From the robot's centre (Y rearward; points mirrored in X), this base plate of an indoor delivery robot, 32 mm above the floor, takes M8 posts at (82, −72), (184, −110), (178, 89), (100, 100), (150, 100), and M5 pivot brackets at (120, −97), (120, −57), each set by 4 mm dowels, on both sides 9 mm towards −X at y −101 and towards +X at −53. M4 screws hold a computer (53, −199/−129), drive (55, −97/3), battery box (72, 64/104), lock bolts (101/139, 64) and shells (189, ±128; 72, 224), and an M3 stud a buffer (120, 15); drivers pass at (120, −41/−9). Tyres fill x 147.5–192.5, y −95 to 45, castors sweep 61 mm round (130, −180), moving up to 9 mm rearwards as their arms rock, and round (130, 174), skins stand at x 202, y −244 and 242, and each bracket lifts with about 165 N, and 380 N at 2 g over sills; 2,000 yearly.

Everything mounts square to one plane, so a flat laser-cut plate does the job without bends or welds. The sheet is 3.42 mm S355. I estimate 283 MPa beside the front posts at 2 g, against a yield of 355. That leaves little margin, and a sill test must confirm it.

The outline is a spine with bays cut in from both sides. The wheel bays start at x 145, 2.5 mm inside the tyres. The castor bays keep at least 63 mm from the swivels, 2 mm outside the sweep. Behind the front swivels they keep at least 68 mm, which leaves just over 1 mm when the arms rock fully.

The M4 and M5 threads are clinch nuts, and the buffers' M3 is tapped in the sheet. S355 can be harder than the HRB 80 that common steel clinch nuts take, so these must be a type made for harder sheet. Dowel holes are reamed to 3.98 mm for a press fit, because they set the brackets' direction. Four 12 mm holes let the drivers through. Powder coating protects the steel.

The part in CadQuery (millimetres):

```python
"""Bottom plate."""

import cadquery as cq

BOTTOM_T = 3.42
CLEAR = {3: 3.4, 3.5: 4, 4: 4.5, 5: 5.5, 6: 6.6, 8: 9}
CLINCH = {3: 4.2, 4: 5.4, 5: 6.4}
AXLE_Y = -25
ARM_X = 120
ARM_Y1 = 25
PIVOT_Y = -105
CLAMP_PITCH = 32
FORK_Y = PIVOT_Y + 28
FORK_PITCH = 40
DOWEL_SEAT = 3.98
DOWEL_AT = (9, 24)
REBOUND_Y = 15
BOLT_PITCH = 38
BOLT_FOOT_Y = 37
BOLT_Y = ARM_Y1 + 2
BOX_SCREW_X = 72
BOX_FOOT_Y = 84
BOX_FOOT_PITCH = 40
NAV_Y = -164
NAV_PITCH = (106, 70)
DRIVE_Y = -47
DRIVE_PITCH = (110, 100)
SIDES = (-1, 1)


def paired(*points):
    """Each point and its mirror image in X."""
    return [(side * p[0], *p[1:]) for p in points for side in SIDES]


def grid(pitch_x, pitch_y, x=0, y=0):
    """The corners of a hole pattern; two holes if one pitch is 0."""
    return sorted({(x + i * pitch_x / 2, y + j * pitch_y / 2) for i in SIDES for j in SIDES})


FRONT_POSTS = paired((82, -72))
LONG_POSTS, SHORT_POSTS = FRONT_POSTS + paired((184, -110), (178, 89)), paired((100, 100), (150, 100))
SIDE_FOOT_TAB = (189, 128)
REAR_FOOT_TAB = (72, 224)
FORK_SCREWS, FORK_DOWELS = paired(*grid(0, FORK_PITCH, ARM_X, FORK_Y)), [(end * DOWEL_AT[0], end * DOWEL_AT[1]) for end in SIDES]
DOWELS = [(side * ARM_X + x, FORK_Y + y) for side in SIDES for x, y in FORK_DOWELS]
BOLT_SCREWS = paired(*grid(BOLT_PITCH, 0, ARM_X, BOLT_Y + BOLT_FOOT_Y))
BOTTOM_UNIT_SCREWS, BOX_SCREWS = grid(*NAV_PITCH, 0, NAV_Y) + grid(*DRIVE_PITCH, 0, DRIVE_Y), grid(2 * BOX_SCREW_X, BOX_FOOT_PITCH, 0, BOX_FOOT_Y)


def symmetric(half):
    return half + [(-x, y) for x, y in reversed(half)]


front_caster_bay = [(66, -240), (66, -140), (98, -107), (136, -107), (165, -116), (183, -137), (199, -137)]
wheel_bay = [(199, -97), (145, -97), (145, 48), (199, 48)]
rear_caster_bay = [(199, 137), (183, 137), (160, 111), (98, 111), (66, 144), (66, 196), (81, 218), (81, 233)]

plate = (
    cq.Workplane("XY")
    .polyline(symmetric(front_caster_bay + wheel_bay + rear_caster_bay))
    .close()
    .extrude(BOTTOM_T)
    .edges("|Z")
    .fillet(4)
)

for d, points in (
    (CLEAR[8], LONG_POSTS + SHORT_POSTS),
    (CLINCH[5], FORK_SCREWS),
    (DOWEL_SEAT, DOWELS),
    (CLINCH[4], grid(2 * SIDE_FOOT_TAB[0], 2 * SIDE_FOOT_TAB[1]) + paired(REAR_FOOT_TAB) + BOTTOM_UNIT_SCREWS + BOX_SCREWS + BOLT_SCREWS),
    (3, paired((ARM_X, REBOUND_Y))),
    (12, grid(2 * ARM_X, CLAMP_PITCH, 0, AXLE_Y)),  # a driver reaches the axle clamps' screws
):
    plate = plate.pushPoints(points).circle(d / 2).cutThruAll()

result = plate
```
